The front bumper of a robotic mower also carries its front wheels. It hangs on one shaft, on which it rocks by 4 degrees each way and slides back by 8 mm in a collision.

Datum: the axis of an upright 6 mm kingpin near the shaft's front, with the bumper forward; x rearward along the shaft.
- A steel yoke, from x = 9.6 to 13, has a 12 mm hole for the shaft. The kingpin passes through yoke and shaft.
- Fixed bushes: 12 mm bore from x = 70 to 79, and 10 mm bore from x = 119 to 128.
- An upright stop pin with an M6 thread crosses the shaft at x = 88.
- A spring pushes the shaft forward with 26 to 39 N, through a 10 × 16 mm ring whose front face lies at x = 94.
- A magnet, 6 mm across and 3 mm thick, must move with the rear end, near x = 129.
- Lifting the nose by the bumper bends the shaft with 8 N m at the front bush, falling to nothing at the rear one.
- Damp air; 3,000 a year.

One shaft has to slide, turn, carry the nose and hold four neighbours in line. I turn it from stainless 303, which cuts well and needs no coating that would wear in the bushes.

It is 137 mm long: 11.96 mm thick for the front 102 mm and 9.96 mm behind. The step between the two is the spring's shoulder, so no collar is needed. It also lets the shaft enter both bushes from the front. The front journal is ground.

Two parallel cross holes are made in one jig: 6.02 mm for the kingpin, a slip fit, and M6 for the stop pin. The M6 hole is the weak section. There 8 N m has fallen to 8 × 35 / 48 = 5.8 N m. With a second moment of 252 mm⁴ left and 5.2 mm to the outer fibre, the stress is about 120 MPa, roughly half of what the steel yields at.

A pocket in the rear end takes the magnet, and both ends are chamfered: the rear one for the bushes, the front one for the yoke's hole.

CAD program (CadQuery, mm):

```python
"""Pivot shaft. Its shoulder loads the bump spring as the bumper is pushed home.
z runs rearward from the front end, so the kingpin's axis lies at z = 8; the upright cross holes run along y.
The negative constants are places along the mower, counted from its rear axle."""

import cadquery as cq

PIVOT_D = 12
PIVOT_NOSE = -400
PIVOT_TAIL = -263
TAIL_D = 10
SHIM_Y = -298
CROSS_PIN_Y = -304
KINGPIN_Y = -392
KINGPIN_D = 6
MAGNET = (6, 3)

PIVOT_L, PIVOT_STEP, PIVOT_R, TAIL_R = PIVOT_TAIL - PIVOT_NOSE, SHIM_Y - PIVOT_NOSE, PIVOT_D / 2 - 0.02, TAIL_D / 2 - 0.02
PIVOT_PROFILE = [(TAIL_R - 0.8, PIVOT_L), (TAIL_R, PIVOT_L - 0.8), (TAIL_R, PIVOT_STEP), (PIVOT_R - 0.3, PIVOT_STEP), (PIVOT_R, PIVOT_STEP - 0.3), (PIVOT_R, 0.8), (PIVOT_R - 0.8, 0)]
PIVOT_PINS = [(KINGPIN_Y - PIVOT_NOSE, KINGPIN_D + 0.02), (CROSS_PIN_Y - PIVOT_NOSE, 6)]  # a slip fit, and M6

shaft = (
    cq.Workplane("XZ")
    .polyline([(0, PIVOT_L), *PIVOT_PROFILE, (0, 0)])
    .close()
    .revolve(360, (0, 0), (0, 1))
    .faces(">Z")
    .workplane()
    .hole(MAGNET[0] + 0.1, MAGNET[1])
)
for z, diameter in PIVOT_PINS:
    shaft = shaft.cut(cq.Workplane("XZ").center(0, z).circle(diameter / 2).extrude(PIVOT_D, both=True))

result = shaft
```
